A robot's elbow turns between two uprights. We need the outer one, which also carries the elbow's drive: 20 a year. Positions are (rearward, up) in mm from the elbow's axis.

- Elbow bearing, 10 x 19 x 5 mm with a flange, loaded with up to 580 N at the drive's peak of 10 N m.
- Gearmotor at (15.8, 27.3), with a 16 mm pilot and four M3 on a 26 mm circle. Its pinion is steadied by a bridge on two M3 screws, 20 mm each side of the motor's axis, square to the line between the axes.
- It is screwed to the edge of a 5 mm cross plate, whose middle is 51.5 up: M3 threads at -18 and 26 rearward, 3 mm locating pins at -6 and 14.
- A domed cover over the gears is held by two M3 screws at (-18, 24) and (30, -1.6).
- The elbow bends from 0 to 110 degrees. Its wheel bears a 4 mm pin at radius 14.5, which starts rearward and moves down and forward. Travel must end within 5 degrees past the range.

The gears mesh only if bearing and motor keep their 31.5 mm distance, so both sit in one plate. It is 5 mm aluminium 6061-T6, laser-cut and drilled. A laser holds only about 0.1 mm, so the bearing's seat is bored to 19 K7 and the rear pin's slot is milled 3.02 mm wide.

The plate widens round the motor, with a 23 mm radius, and narrows to 21 mm round the elbow. Bridge and cover screws go into M3 threads in the plate, so no nuts are needed behind it.

The end stop costs no extra piece. The wheel's pin runs in an arc-shaped slot, 5 mm wide, whose ends stop it 4 degrees past the range. The slot leaves 2.5 mm of metal to the bearing's seat and 4 mm to the outer edge.

Two round holes would bind on the pins if the cross plate's spacing were a little off. So the front pin has a reamed hole and the rear one a 4 mm slot in line with it. The screws then only clamp, and the pins set the bearing's place.

CAD program (CadQuery, mm):

```python
"""Fork side."""

import math
import cadquery as cq

CLEARANCE = {2: 2.4, 2.5: 2.9, 3: 3.4, 4: 4.5, 5: 5.5, 6: 6.6, 8: 9}
SLIP = 0.02  # added to the hole and the slot that slide over the locating pins
RING_PRESS, SEAT_LEAD_IN = 0.005, 0.3
HINGE_BEARING_OUTSIDE = 19  # F6800
MOTOR_PILOT, MOTOR_CIRCLE, MOTOR_SCREWS, MOTOR_THREAD = 16, 26, 4, 3
PILOT_PLAY = 0.2
STOP_OVERRUN = 4
STOP_PLAY = 1
STOP_D, STOP_R = 4, 14.5  # a dowel in the wheel's back, on its +x side; it runs in a slot of the plate behind
GEAR_MODULE, ELBOW_PINION_TEETH, ELBOW_GEAR_TEETH = 1, 21, 42
BRIDGE_SPAN = 40
PLATE_T = 5
ELBOW_RANGE = (0, 110)
DOWEL_D = 3
DOWEL_SLOT = 4  # a side plate takes its first dowel in a reamed hole, and its second in a slot so long
FORK_TOP = 54
FORK_Y = (-26, 34)
FORK_BOLTS_Y = (-18, 26)
FORK_DOWELS_Y = (-6, 14)
FORK_END = 21
ELBOW_MOTOR_ANGLE = 30  # behind the upper arm
ELBOW_CAP_SCREW_R, ELBOW_CAP_SCREWS = 30, (-37, 93)  # degrees rearward from the upper arm


def polar(r, degrees, centre=(0, 0)):
    a = math.radians(degrees)
    return centre[0] + r * math.cos(a), centre[1] + r * math.sin(a)


def circle_of(d, count, start=0, centre=(0, 0)):
    return [polar(d / 2, start + 360 * k / count, centre) for k in range(count)]


def belt_round(circles):
    """The taut line round circles (x, y, r), given anticlockwise."""
    following = circles[1:] + circles[:1]
    normals = [
        math.degrees(math.atan2(y1 - y0, x1 - x0) - math.acos((r0 - r1) / math.hypot(x1 - x0, y1 - y0)))
        for (x0, y0, r0), (x1, y1, r1) in zip(circles, following)
    ]
    x, y, r = circles[0]
    line = cq.Workplane("XY").moveTo(*polar(r, normals[0], (x, y)))
    for (x, y, r), n0, n1 in zip(following, normals, normals[1:] + normals[:1]):
        line = line.lineTo(*polar(r, n0, (x, y))).threePointArc(
            polar(r, n0 + (n1 - n0) % 360 / 2, (x, y)), polar(r, n1, (x, y))
        )
    return line.close()


ELBOW_MOTOR_AT = polar(GEAR_MODULE * (ELBOW_GEAR_TEETH + ELBOW_PINION_TEETH) / 2, 90 - ELBOW_MOTOR_ANGLE)
FORK_SIDE_BOLTS, FORK_SIDE_DOWELS = ([(y, FORK_TOP - PLATE_T / 2) for y in row] for row in (FORK_BOLTS_Y, FORK_DOWELS_Y))
FORK_CAP_BOLTS = [polar(ELBOW_CAP_SCREW_R, 90 - a) for a in ELBOW_CAP_SCREWS]
MOTOR_BOLTS = circle_of(MOTOR_CIRCLE, MOTOR_SCREWS, 45, ELBOW_MOTOR_AT)
# They lie across the line from the wheel to its pinion.
BRIDGE_BOLTS = circle_of(BRIDGE_SPAN, 2, 180 - ELBOW_MOTOR_ANGLE, ELBOW_MOTOR_AT)


def fork_outline():
    top = FORK_TOP + 0.5
    return belt_round([(0, 0, FORK_END), (*FORK_CAP_BOLTS[1], 6), (*ELBOW_MOTOR_AT, 23), (FORK_Y[1] - 1, top, 1), (FORK_Y[0] + 1, top, 1), (FORK_Y[0] + 6, FORK_CAP_BOLTS[0][1], 6)])


t = PLATE_T

# plate with the bearing seat
flat = (
    fork_outline()
    .extrude(t / 2, both=True)
    .faces(">Z")
    .workplane(origin=(0, 0, 0))
    .hole(HINGE_BEARING_OUTSIDE - RING_PRESS)
    .edges(cq.selectors.BoxSelector((-1, -1, -t), (1, 1, t)))
    .chamfer(SEAT_LEAD_IN)
)

# screws, dowel and motor
flat = (
    flat.faces(">Z")
    .workplane(origin=(0, 0, 0))
    .pushPoints(FORK_SIDE_BOLTS + MOTOR_BOLTS)
    .hole(CLEARANCE[MOTOR_THREAD])
    .pushPoints(FORK_CAP_BOLTS + BRIDGE_BOLTS)
    .hole(3)
    .pushPoints(FORK_SIDE_DOWELS[:1])
    .hole(DOWEL_D + SLIP)
    .pushPoints([ELBOW_MOTOR_AT])
    .hole(MOTOR_PILOT + PILOT_PLAY)
)

# It points at the first dowel, so that the second only keeps the plate from turning.
dowel_slot = (
    cq.Workplane("XY", origin=(0, 0, -t))
    .pushPoints(FORK_SIDE_DOWELS[1:])
    .slot2D(DOWEL_SLOT, DOWEL_D + SLIP)
    .extrude(2 * t)
)

# The slot in which the stop pin of the elbow runs
low, high = ELBOW_RANGE
shorter = math.degrees(STOP_PLAY / 2 / STOP_R)
start, end = -high - STOP_OVERRUN + shorter, -low + STOP_OVERRUN - shorter
middle = (start + end) / 2
slot_r = (STOP_D + STOP_PLAY) / 2
inner, outer = STOP_R - slot_r, STOP_R + slot_r
stop_slot = (
    cq.Workplane("XY", origin=(0, 0, -t))
    .moveTo(*polar(inner, start))
    .threePointArc(polar(inner, middle), polar(inner, end))
    .threePointArc(polar(slot_r, end + 90, polar(STOP_R, end)), polar(outer, end))
    .threePointArc(polar(outer, middle), polar(outer, start))
    .threePointArc(polar(slot_r, start - 90, polar(STOP_R, start)), polar(inner, start))
    .close()
    .extrude(2 * t)
)

result = flat.cut(dowel_slot).cut(stop_slot)
```
